Eleven short posts hold up the hand rail of each delivery robot, which makes 3,300 a year. The rail is a steel tube of 15 mm diameter with its axis 45 mm above the deck, and the post is welded to its underside. The deck is 5 mm aluminium; an M5 x 16 countersunk screw comes up through it from below, so nothing shows on top. If the load slides in a hard stop, it can push the rail sideways with 230 N at the tube's axis.

At 3,300 a year the post should come off a bar with few cuts. I part it from 14 mm bright mild steel, tap the foot, then mill a saddle across the top to the tube's 15 mm diameter. The post is 41 mm long at the saddle's rims and 37.5 in its middle, which sets the tube's axis 45 mm above the deck and leaves a close joint for the weld.

The sideways push gives 230 × 45 mm = 10.4 N·m. The post tilts about its foot's edge, 6.5 mm from the screw, so the screw sees about 1.6 kN, well within an M5. A thinner post would raise that pull.

The screw reaches 11 mm into the post, and the thread is 13 mm deep, so it can't bottom before it clamps. A 0.5 mm chamfer breaks the foot's edge.

The part in build123d (millimetres):

```python
"""Rail post."""

from build123d import *

PITCH = {3: 0.5, 4: 0.7, 5: 0.8, 6: 1}
HEIGHT = 260
LEAD_IN = 0.5
RAIL_D = 15
RAIL_Z = 305
POST_D, POST_L, POST_THREAD = 14, 41, 13
ON = (Align.CENTER, Align.CENTER, Align.MIN)
DOWN = (0, 0, -1)


def outline(points):
    """A face through (x, y) corners; a third number rounds that corner."""
    face = Face(Wire.make_polygon([p[:2] for p in points]))
    for x, y, r in (p for p in points if len(p) == 3):
        face = face.fillet_2d(r, [face.vertices().sort_by_distance((x, y, 0))[0]])
    return face if face.normal_at().Z > 0 else -face


def turned(profile):
    """Half section in the XZ plane through (diameter, z) corners."""
    return Plane.XZ * outline([(p[0] / 2, *p[1:]) for p in profile])


def tap_drill(m, depth):
    """Diameter and depth of the hole for a blind thread."""
    return round(m - PITCH[m], 2), depth + 3 * PITCH[m]


def tapped(m, depth):
    """The room of a blind thread that runs down from z = 0."""
    core, deep = tap_drill(m, depth)
    return Solid.revolve(turned([(0, 0), (m, 0), (m, -depth), (core, -depth), (core, -deep), (0, -deep - 0.3 * core)]), 360, Axis.Z)


with BuildPart() as post:
    Cylinder(POST_D / 2, POST_L, align=ON)
    chamfer(post.edges().sort_by(Axis.Z)[0], LEAD_IN)
    with Locations((0, 0, RAIL_Z - HEIGHT)):  # coped to the rail
        Cylinder(RAIL_D / 2, 2 * POST_D, rotation=(0, 90, 0), mode=Mode.SUBTRACT)
    with Locations(Plane((0, 0, 0), z_dir=DOWN)):
        add(tapped(5, POST_THREAD), mode=Mode.SUBTRACT)

result = post.part
```
